We need a seal between a cast gearbox and the steel flange of a tube, on an actuator that gets hosed down (IP65), with grease inside, from -25 to 65 °C.

Take the tube axis as datum. Both faces are six-sided: two parallel sides 37.2 mm from the axis, and four sides 36.7 mm from it that lean 18.5 degrees from square to those. The leaning sides meet in two noses of 28 mm radius; the other corners have 4 mm.

A raised metal land on the gearbox, set in 2.9 mm from this edge all round, carries the flange. Outside the land the faces stay 0.8 mm apart, and that strip is yours. Four bolts pass inside the land. Quantity: 20,000 a year.

The land carries the bolt force, so the seal only has to fill a fixed 0.8 mm gap. Sheet NBR 1 mm thick is squeezed by 20 per cent there, whatever the bolts do, and it stands the grease.

The part is a closed band 3 mm wide that follows the six-sided edge. Its inner edge runs 0.1 mm outside the land, so it can't be caught under the metal. Its outer edge stands 0.2 mm proud of the faces, which uses the whole strip and shows that it is in place. The bolts are inside the land, so the band needs no holes.

With a flat shape and one thickness, a steel-rule die cuts it from sheet in one stroke.

The model, in build123d:

```python
"""Flange gasket. A band round the land that the tube's flange stands on."""

import math
from build123d import *

HALF_WIDTH = 38.1
PEAK_R, PEAK_SLOPE, CORNER_R = 29, 18.5, 5
BAND_STEP = 0.7  # from the gearbox's full outline in to the gasket's outer edge
GASKET = 1
GASKET_BAND = 3
FLANGE_INSET = 0.9


def tan(degrees):
    return math.tan(math.radians(degrees))


def peak_corners():
    """The peaked end of the gearbox, before it is rounded."""
    peak = -HALF_WIDTH - PEAK_R * (1 / math.cos(math.radians(PEAK_SLOPE)) - 1)
    corner = peak + HALF_WIDTH * tan(PEAK_SLOPE)
    return [(corner, HALF_WIDTH), (peak, 0), (corner, -HALF_WIDTH)]


def flange_outline(inset=FLANGE_INSET):
    """The gearbox's peaked end, on both sides of the rod."""
    with BuildSketch() as outline:
        Polygon(*peak_corners(), *[(-x, -y) for x, y in peak_corners()], align=None)
        fillet([v for v in outline.vertices() if abs(v.Y) > 1], CORNER_R)
        fillet([v for v in outline.vertices() if abs(v.Y) < 1], PEAK_R)
        offset(amount=-inset)
    return outline.sketch


with BuildPart() as gasket:
    with BuildSketch():
        add(flange_outline(BAND_STEP))
        add(flange_outline(BAND_STEP + GASKET_BAND), mode=Mode.SUBTRACT)
    extrude(amount=GASKET)

result = gasket.part
```
